The lid covers the live terminals of a motor, on a cast iron box whose flat joint of 266 × 294 mm slopes down by 20° along its longer side, toward a wall only 29 mm high. From the joint's centre, four M8 threads lie on 240 × 268 mm; a 3 mm sponge gasket on the lid has to be squeezed to 2 mm, and the terminal studs reach 13 mm above the joint near its middle, with at least 45 mm wanted over them for bending supply cables. It must withstand water jets and knocks, be earthed through the joint without a loose wire, and come off for every connection; the yearly need is 4,000.

Earth has to cross the joint, and the lid gets knocked, so it is cast iron like the box below it, sand cast as a hollow dome with side walls of about 6 mm and 2° of draft.

The crown rises toward the low side of the joint, so the top comes out level and the most height lies where the box wall is shortest. Over the studs about 50 mm stay free for the cables.

The rim is 12.5 mm thick, 11 mm under the bolt heads, and stiff enough to press the gasket between bolts that are far apart. Round each bolt a land of 16 mm stands 2 mm proud of the gasket face. It meets the box iron on iron, sets the squeeze at a third however hard the bolt is pulled, and carries the earth.

The dome is cut back at the corners so that the bolt heads sit on the rim, on 20 mm spot faces.

The model, in FreeCAD:

```python
"""Lid. The origin lies in the gasket face, 2 mm above the centre of the box's joint; Z points away from the box, Y to the joint's low side."""

import math

import FreeCAD as App
import Part
from FreeCAD import Vector

STOCK, DRAFT = 3, 2  # on castings
GASKET_GAP = 2
SLOPE = 20
RIM, LID_RIM, LID_BOLTS = (266, 294, 14), 11, (240, 268)
LID_FIELD, LID_SUNK = App.Placement(Vector(0, -6, 66), App.Rotation(Vector(1, 0, 0), SLOPE)), 5
LID_LAND = 16
LAND_STOCK = GASKET_GAP + STOCK
YZ = App.Placement(Vector(0, 0, 0), App.Rotation(Vector(1, 1, 1), 120))  # x along y, y along z


def outline(*points):
    """A polygon; a third number rounds that corner."""
    places = [Vector(point[0], point[1], 0) for point in points]
    stops = []
    for i, point in enumerate(points):
        corner = places[i]
        if len(point) == 2:
            stops.append([corner])
            continue
        radius = point[2]
        back = (places[i - 1] - corner).normalize()
        ahead = (places[(i + 1) % len(places)] - corner).normalize()
        half = back.getAngle(ahead) / 2
        reach = radius / math.tan(half)
        middle = (back + ahead).normalize() * (radius / math.sin(half) - radius)
        stops.append([corner + back * reach, corner + middle, corner + ahead * reach])
    edges = []
    for i, stop in enumerate(stops):
        edges.append(Part.LineSegment(stops[i - 1][-1], stop[0]).toShape())
        if len(stop) == 3:
            edges.append(Part.Arc(*stop).toShape())
    return Part.Wire(edges)


def tapered(length, width, radius, height, taper):
    """A block on the XY plane, its sides leaning in by taper degrees."""
    wires = []
    for z in (0, height):
        inset = z * math.tan(math.radians(taper))
        rounding = (radius - inset,) if radius else ()
        points = [(p.x, p.y) + rounding for p in corners(length - 2 * inset, width - 2 * inset)]
        wires.append(outline(*points).translated(Vector(0, 0, z)))
    return Part.makeLoft(wires, True, True)


def drilled(body, *sets):
    """Sinks sets of holes, each given as (places, diameter, depth)."""
    return body.cut([Part.makeCylinder(d / 2, depth, place - Vector(0, 0, depth)) for places, d, depth in sets for place in places])


def spotfaces(places, d, above=6):
    return [place + Vector(0, 0, above) for place in places], d, above


def corners(length, width, z=0):
    return [Vector(x * length / 2, y * width / 2, z) for x, y in ((1, 1), (-1, 1), (-1, -1), (1, -1))]


def gasket_face(body, bolts, land):
    """Cuts the underside back for its gasket. The lands bear iron on iron: they set the squeeze and carry the earth across"""
    cut = Part.makeBox(400, 400, LAND_STOCK, Vector(-200, -200, -LAND_STOCK))
    cut = cut.cut([Part.makeCylinder(land / 2, GASKET_GAP, place - Vector(0, 0, GASKET_GAP)) for place in bolts])
    return body.cut(cut)


def dome(inset):
    """The lid's crown over its joint face, or the room in it."""
    profile = Part.Face(outline((-146, -30), (146, -30), (98, 104, 58), (-40, 59, 400), (-143, 21, 19)))
    if inset:
        profile = profile.makeOffset2D(-inset)
    body = profile.extrude(Vector(0, 0, 300)).translated(Vector(0, 0, -150)).transformed(YZ.toMatrix())

    # the two ends lean in from their width at z = 0
    low, high = -50, 150
    wide, narrow = [126 - inset - z * math.tan(math.radians(DRAFT)) for z in (low, high)]
    ends = Part.makePolygon([
        Vector(-wide, -200, low),
        Vector(wide, -200, low),
        Vector(narrow, -200, high),
        Vector(-narrow, -200, high),
        Vector(-wide, -200, low),
    ])
    body = body.common(Part.Face(ends).extrude(Vector(0, 400, 0))).Solids[0]

    # edges round the two ends, without those at the bottom
    edges = [e for e in body.Edges if e.BoundBox.XLength < 50 and e.CenterOfMass.z > -20]
    body = body.makeFillet(18 - inset, edges)
    for place, r in zip(corners(*LID_BOLTS, -LAND_STOCK - 1), (14, 14, 27, 27)):  # room for the bolts
        body = body.cut(Part.makeCone(r + inset, r + inset + 8, 100, place))
    return body.cut(Part.makeBox(400, 400, 100, Vector(-200, -200, -LAND_STOCK - 100)))


def lid_casting():
    lid = tapered(*RIM, LAND_STOCK + LID_RIM + 1.5, DRAFT).translated(Vector(0, 0, -LAND_STOCK))
    lid = lid.fuse(dome(0)).removeSplitter()
    # sunk between two shoulders
    lid = lid.cut(tapered(170, 340, 0, 12, -45).transformed(LID_FIELD.toMatrix()))
    # raised panel
    lid = lid.fuse(tapered(132, 90, 6, 3.5, SLOPE + 5).transformed(LID_FIELD.toMatrix())).removeSplitter()
    return lid.cut(dome(6).translated(Vector(0, 0, -LID_SUNK)))


bolts = corners(*LID_BOLTS, LID_RIM)
lid = lid_casting()
lid = gasket_face(lid, corners(*LID_BOLTS), LID_LAND)
lid = drilled(lid, spotfaces(bolts, 20), (bolts, 9, LID_RIM + GASKET_GAP))

result = lid.removeSplitter()
Part.show(result)
```
